Two angular contact bearings take the thrust of an indexer's worm. This part holds their outer rings in the tube round the worm. Distances run outward from the bearings' outer face.

- Bearings: outer rings 35 mm outside, standing 0.5 mm proud of their seat.
- Tube: M42x1 internal thread from 1.5 mm to the tube's end at 9 mm.
- A 23 mm spacer turns through the middle with the worm. The worm's 17 mm shaft runs on through it to 38 mm, and both are in place before this part goes on.
- A gear hub, 34 mm across, turns from 12 mm outward. It is fitted later, so a tool can reach in from that side.
- Thrust: 100 N m at the wheel's 67.6 mm pitch radius gives 1.5 kN.
- It runs in oil, and one goes into each of 300 indexers a year.

What is wanted is a threaded ring that presses on the outer rings only and can be tightened from the gear end. It is turned from C45 steel with an M42x1 thread outside.

The bore is 30 mm. That leaves a band 2.5 mm wide on the 35 mm outer ring, and 3.5 mm of air round the turning spacer.

The ring is 11 mm long, so it stands 2 mm out of the tube. A slot 5 mm wide and 2 mm deep crosses that face. Its floor is level with the tube's end, so a tool's tongues can reach the ring's full width without catching the tube. The worm's shaft stands 27 mm out past the face, so a flat blade can't cross the ring. The tool is a tube, bored 25 mm and 30 mm deep, with two tongues that enter the slot on either side of the spacer. The gear hub still clears the face by 1 mm.

The thread engages over 7.5 mm. Taking half the thread's cylinder as metal, 1.5 kN shears it at 1500 / (π x 42 x 7.5 / 2) = 3 MPa, so strength does not set the length. The thrust reverses with the worm, so the thread is degreased and gets locking fluid to keep the ring from working loose.

The part in build123d (millimetres):

```python
"""Bearing nut. Z runs outward along the worm's axis; the bearings' outer face is at z = 106 (THRUST_END)."""

from math import dist
from build123d import *

THRUST_WIDTH = 10
THRUST_START = 86
THRUST_END = THRUST_START + 2 * THRUST_WIDTH
TUBE_BORE = 30
RING_THREAD = 42
NUT_FACE = 117
SPANNER_SLOT = (5, 2)
DOWN = (Align.CENTER, Align.CENTER, Align.MAX)
BEARING_NUT = [(TUBE_BORE, THRUST_END), (RING_THREAD, THRUST_END, 0.8), (RING_THREAD, NUT_FACE, 0.8), (TUBE_BORE, NUT_FACE)]


def chamfered(section):
    """The (radius, station) corners of a section, with its chamfers cut."""
    corners, points = [(p[0] / 2, p[1]) for p in section], []
    for i, here in enumerate(corners):
        if len(section[i]) == 2:
            points.append(here)
            continue
        for other in (corners[i - 1], corners[(i + 1) % len(corners)]):
            points.append(tuple(a + (b - a) * section[i][2] / dist(here, other) for a, b in zip(here, other)))
    return points


def outline(points):
    with BuildSketch() as sketch:
        with BuildLine():
            Polyline([p[:2] for p in points], close=True)
        make_face()
        for u, v, radius in (p for p in points if len(p) == 3):
            fillet(sketch.vertices().sort_by_distance((u, v, 0))[0], radius)
    return sketch.sketch


def turn(section, mode=Mode.ADD):
    revolve(Plane.XZ * outline(chamfered(section)), Axis.Z, mode=mode)


with BuildPart() as nut:
    turn(BEARING_NUT)
    with Locations((0, 0, NUT_FACE)):
        Box(2 * RING_THREAD, *SPANNER_SLOT, align=DOWN, mode=Mode.SUBTRACT)

result = nut.part
```
